This pin hangs an electric hoist from its rail trolley, and the hoist swings on it.
- The trolley's fork has two aluminium legs, each 5 mm thick, with 12 mm between them and 22 mm over their outer faces. A reamed 16 mm hole runs through both, with a 0.5 mm chamfer at one outer face.
- Between the legs sits a 10 mm thick steel eye, whose window has a top of 10 mm radius.
- The worst load is 1.55 kN, when the hoist's overload clutch slips.
- It must go in from one side with the trolley already in the rail, and come out again for service without special tools.
- It can't be allowed to work its way out.
- Dry workshop air; 100 a year.

I turn it from 42CrMo4, since the eye rocks on it under load, and zinc-plate it. The shank is 15.9 mm, so it still slides into the 16 mm holes by hand after plating.

Taken as a beam between the middles of the legs, 17 mm apart, it sees 1,550 × 17 / 4 = 6.6 Nm. That is 17 MPa, so the holes set the diameter and strength doesn't.

A head of 19 mm, 3 thick, stops it at the chamfered side and still bears outside the 17 mm mouth. At the other end a groove of 12 mm takes a snap-on clip. It starts 0.25 mm outside the leg, where the pin carries no bending, so its smaller section costs nothing. Another 3.4 mm of full shank behind the groove backs the clip. The plain end is chamfered 0.5 mm to find the holes.

The model, in FreeCAD:

```python
"""Load pin."""

import FreeCAD as App
import Part
from FreeCAD import Vector

LEAD_IN = 0.5
TROLLEY_SIDE = 11
PIN_D = 16
LOAD_PIN = (-16, [(PIN_D - 0.1, -12.6), (12, -11.25), (PIN_D - 0.1, TROLLEY_SIDE), (19, TROLLEY_SIDE + 3)])
Z = Vector(0, 0, 1)


def spun(profile):
    """A profile (r, z) revolved about z."""
    points = [Vector(r, 0, z) for r, z in profile]
    face = Part.Face(Part.makePolygon(points + points[:1]))
    return Part.makeSolid(face.revolve(Vector(0, 0, 0), Z, 360))


def shaft_profile(start, steps):
    """The outline (r, z) of a stepped shaft, chamfered at both ends."""
    points, z = [], start
    for d, end in steps:
        points, z = points + [(d / 2, z), (d / 2, end)], end
    (first, _), (last, _) = points[0], points[-1]
    return [(first - LEAD_IN, start), (first, start + LEAD_IN), *points[1:-1], (last, z - LEAD_IN), (last - LEAD_IN, z)]


def shaft(start, steps):
    return spun([(0, start), *shaft_profile(start, steps), (0, steps[-1][1])])


pin = shaft(*LOAD_PIN)

result = pin
Part.show(result)
```
